An electrical cabinet, 765 mm wide from its partition to its outer side, needs a rear door leaf. Measure x from the partition's face and heights from the floor. The hinge axis is at x = -1, with lift-off hinges at 240, 840 and 1,440 mm. Two quarter-turn latches, whose Ø14 barrels pass through the leaf, sit at x = 694, heights 400 and 1,290. A foam strip 10 x 4.5 mm runs round the frame, centred at x = 20 and 742 and heights 100 and 1,594, in a 3 mm gap. A 180 mm fan sits at (385, 330) and an outlet grille at (385, 1,440), both with M4 screws on a 152.7 mm square. Fan and grilles weigh 2 kg. The leaf opens 100°, is earthed and faces a dusty hall. Build rate: 40 a year.

The leaf must cover the whole foam line and carry its own air path. It runs from x = 2 to 765 and from 78 to 1,600 mm high, so the foam lies fully behind it on all four sides.

Flat 3 mm DC01 alone is not enough, though three hinges and two latches hold it to the frame. The foam is squeezed by 1.5 mm and pushes back with some 0.2 N/mm; at the top edge, 304 mm above the upper latch, that would bend the sheet by 0.2 x 304³ / (3 x 210,000 x 2.25) = 4.0 mm, so the foam would go nearly slack there and dust could pass. The leaf therefore has a frame of 30 x 30 x 2 mm square tube, stitch-welded to its inner face and centred at x = 80 and 655 and heights 133 and 1,560. The upright beside the latches, of 29,400 mm⁴, takes half the top foam's push, 72 N, 270 mm above the upper latch, and gives by 72 x 270² x (890 + 270) / (3 x 210,000 x 29,400) = 0.33 mm. With the push of the foam at the side that makes some 0.5 mm, and the foam keeps about 1 mm of its squeeze. With the fan and this frame of 7 kg it weighs about 35 kg. That pulls the outer hinges with 35 x 9.81 x 0.385 / 1.2 = 110 N, which is little for steel hinges.

Both air openings are Ø172, which leaves about 20 mm of sheet between the opening and each Ø4.5 screw hole. Equal openings let the outlet pass what the fan draws. The sheet is laser cut. Tube frame, hinge halves, latch cases and earth stud are welded on before powder coating, so no weld burns finished paint. An 8 mm hole in each corner of the tube frame, on the side away from the sheet, vents it in the oven and drains it after washing. To drain, the leaf is tipped onto that side, as upright the low tube would keep 9 mm of water.

The model, in CadQuery:

```python
"""The cabinet's rear door leaf with its tube frame. The partition's face is at x = 345, y is the height from the floor, and z runs inwards from the outer face."""

import cadquery as cq

CLEARANCE = {3: 3.4, 4: 4.5, 5: 5.5, 6: 6.6, 8: 9, 10: 11, 12: 13.5, 16: 17.5}
RIGHT = 1110
HEIGHT = 1600
SPLIT = 345
SHEET = 3
BAY_POST = 40
BAY_POST_X = RIGHT - SHEET - BAY_POST / 2
FAN_AT = (730, 330)
VENT_AT = (730, 1440)
FAN_HOLES = 152.7
FAN_WAY = 172
LATCH_IN = 28
LATCH_HOLE = 16
BAY_DOOR_LOW = 78
FRAME_X, FRAME_Y = (SPLIT + 80, SPLIT + 655), (133, 1560)  # the tubes' centre lines, clear of posts, sill, roof and latches
FRAME_TUBE, FRAME_WALL, FRAME_VENT = 30, 2, 8
BAY_LATCHES = [(BAY_POST_X - BAY_POST / 2 - LATCH_IN, z) for z in (400, 1290)]


def corners(side, centre):
    return [(centre[0] + i * side / 2, centre[1] + j * side / 2) for i in (-1, 1) for j in (-1, 1)]


FAN_SCREWS, VENT_SCREWS = [corners(FAN_HOLES, at) for at in (FAN_AT, VENT_AT)]


def tube_frame(width, z0, z1):
    """Four bars of this width on the frame's centre lines."""
    (x0, x1), (y0, y1) = FRAME_X, FRAME_Y
    return (
        cq.Workplane("XY", origin=((x0 + x1) / 2, (y0 + y1) / 2, z0))
        .rect(x1 - x0 + width, y1 - y0 + width)
        .rect(x1 - x0 - width, y1 - y0 - width)
        .extrude(z1 - z0)
    )


door = (
    cq.Workplane("XY", origin=(SPLIT + 2, BAY_DOOR_LOW, 0))
    .box(RIGHT - SPLIT - 2, HEIGHT - BAY_DOOR_LOW, SHEET, centered=False)
    .edges("|Z")
    .fillet(3)
    .faces(">Z")
    .workplane(origin=(0, 0, 0))
    .pushPoints([FAN_AT, VENT_AT])
    .hole(FAN_WAY)
    .pushPoints(FAN_SCREWS + VENT_SCREWS)
    .hole(CLEARANCE[4])
    .pushPoints(BAY_LATCHES)
    .hole(LATCH_HOLE)
)
door = door.union(tube_frame(FRAME_TUBE, SHEET, SHEET + FRAME_TUBE))  # it keeps the foam squeezed
door = door.cut(tube_frame(FRAME_TUBE - 2 * FRAME_WALL, SHEET + FRAME_WALL, SHEET + FRAME_TUBE - FRAME_WALL))
door = (
    door.faces(">Z")
    .workplane(origin=(0, 0, 0))
    .pushPoints([(x, y) for x in FRAME_X for y in FRAME_Y])
    .hole(FRAME_VENT, FRAME_TUBE / 2)  # vents
)

result = door
```
